A small hand press for fishing bait, often put away damp, needs 100,000 hinge pins a year. Measured from the middle of the hinge, two fixed plastic cheeks lie from 7.5 to 10.2 mm on each side and must hold the pin, two moving cheeks from 4.4 to 7.35 mm turn on it, and a spring coil between them shrinks to a bore of 5.3 mm; all holes will be sized to suit. The pin goes in from one side, may not stand out of the cheeks, and carries up to 330 N across it when the press is forced open.

Bending sets the diameter. Each side takes 165 N, with the middles of fixed and moving cheek about 3 mm apart, so a 2 mm pin sees 165 × 3 / 0.785 = 630 MPa. At 1.5 mm it would be about 1500 MPa. The material is stainless 304 against rust, as hard-drawn wire that yields at 700 MPa or more; annealed wire would bend.

At 20 mm long, the ends lie 0.2 mm inside the cheeks. There is no head, so the pin is simply cut from wire, and one blow forms the 0.3 mm point that leads it through the holes. A short straight knurl at the other end, drawn plain here, enters last and locks in one fixed cheek. Tumbling removes the burrs. The coil's bore leaves ample room round it.

The part in OpenSCAD (millimetres):

```openscad
// Pin. A headless pin along z, pointed below. The knurl at its upper end is drawn plain, like a thread.

$fn = 96;

PIN_D = 2;
PIN_L = 20;
POINT = 0.3;

rotate_extrude()
    polygon([
        [0, -PIN_L / 2],
        [PIN_D / 2 - POINT, -PIN_L / 2],
        [PIN_D / 2, -PIN_L / 2 + POINT],
        [PIN_D / 2, PIN_L / 2],
        [0, PIN_L / 2]
    ]);
```
